An ABS end cover and its bumper need a stiff link to the vehicle's frame, through which one M5 screw pulls the cover tight. Measure outward from a post's flat face, 20 mm wide, and up from the base plate, whose rim lies 22.7 mm out. The cover's inner face is 37.7 mm out at 21 mm height and 30.3 mm out at 147 mm, and is hollow with a radius of about 231 mm. The bumper's carrier has its back 23.7 mm out and reaches 18 mm up. The screw enters the cover's outside 38.1 mm out and 82 mm up, and falls inward at 3.3 degrees. A liner hangs 159 mm up. Docking knocks reach 1.1 J. The yearly need is 1,200.

The screw would bend a free-standing cover inward, so this piece fills the space between cover and post and takes the clamping force in compression. It is ABS, like the cover, so that one solvent cement or adhesive suits both.

All its functions lie in one profile, so it is cut from 15 mm plate and only the screw's hole is drilled. Its back is straight and lies on the post. The front follows the cover's lean from 21 to 147 mm height, for a long bond line, and ends 12 mm below the liner. Below 21 mm it steps back to 23.5 mm, to clear the top of the bumper's carrier and to bond to its back. The foot stands on the base plate and carries the cover's weight.

Across 15 mm the hollow cover bows by 7.5² / (2 x 231) = 0.12 mm. The bonded faces are set back by 0.15 mm, so the edges don't hold the piece off. This leaves a gap of 0.15 mm in the middle, which thin solvent doesn't bridge, so the bond takes a cement thickened with ABS or a gap-filling adhesive. The 5.5 mm hole follows the screw's slope.

The part in FreeCAD (millimetres):

```python
"""Nose gusset. Its back lies against a shell post, into which the cover's screw goes.

x = 0 is the skirt's line, 43.7 mm out from the post's face; z = 0 is the floor, 38 mm below the base plate's top.
"""

import math
import FreeCAD as App
import Part
from FreeCAD import Vector

CLEAR = {3: 3.4, 4: 4.5, 5: 5.5, 6: 6.6, 8: 9.0, 12: 13.0}  # ISO 273 clearance holes
BODY_L, BODY_W, BODY_R = 856, 680, 235
SKIRT_Z = 25
STEP_Z = 57
ROOF_Z = 292
END_LEAN, SIDE_LEAN = 15, 5  # from skirt to roof
WALL = 4
POST_AT = 395
POST_ANGLE = 19.5
POST_D = 20
BUMPER_DEPTH = 16
CARRIER_T = 4
GUSSET_T = 15
GUSSET_BOW = 0.15
NOSE_GUSSET_Z = 185
COVER_SCREW_Z = 120
CORNER_X, CORNER_Y = BODY_L / 2 - BODY_R, BODY_W / 2 - BODY_R
POST_TURN = math.radians(POST_ANGLE)
POST_OFF = Vector(POST_AT * math.cos(POST_TURN) - CORNER_X, POST_AT * math.sin(POST_TURN) - CORNER_Y, 0)  # from the middle of a corner
NOSE_ANGLE, NOSE_DEPTH = math.degrees(math.atan2(POST_OFF.y, POST_OFF.x)), BODY_R - POST_OFF.Length - POST_D / 2
BASE_Z = 38


def rise(z):
    return (z - SKIRT_Z) / (ROOF_Z - SKIRT_Z)


NOSE_LEAN = END_LEAN * math.cos(math.radians(NOSE_ANGLE)) + SIDE_LEAN * math.sin(math.radians(NOSE_ANGLE))
COVER_SCREW = Vector(-NOSE_LEAN * rise(COVER_SCREW_Z), 0, COVER_SCREW_Z)
INWARD = Vector(SKIRT_Z - ROOF_Z, 0, -NOSE_LEAN)  # square to the leaning face


def gusset(top, lean, back):
    """Bonded into an end cover, it stands on the base plate; x is outward from the skirt's line, the thickness lies along y."""
    face, heel, knee = lambda z: -WALL - GUSSET_BOW - lean * rise(z), -BUMPER_DEPTH - CARRIER_T - GUSSET_BOW, STEP_Z + 2
    side = [(back[-1][0], BASE_Z), (heel, BASE_Z), (heel, knee), (face(knee), knee), (face(top), top), *back]
    points = [Vector(x, -GUSSET_T / 2, z) for x, z in side]
    return Part.Face(Part.makePolygon(points + points[:1])).extrude(Vector(0, GUSSET_T, 0))


part = gusset(NOSE_GUSSET_Z, NOSE_LEAN, [(-NOSE_DEPTH, NOSE_GUSSET_Z)])
part = part.cut(Part.makeCylinder(CLEAR[5] / 2, NOSE_DEPTH, COVER_SCREW, INWARD))

result = part
Part.show(result)
```
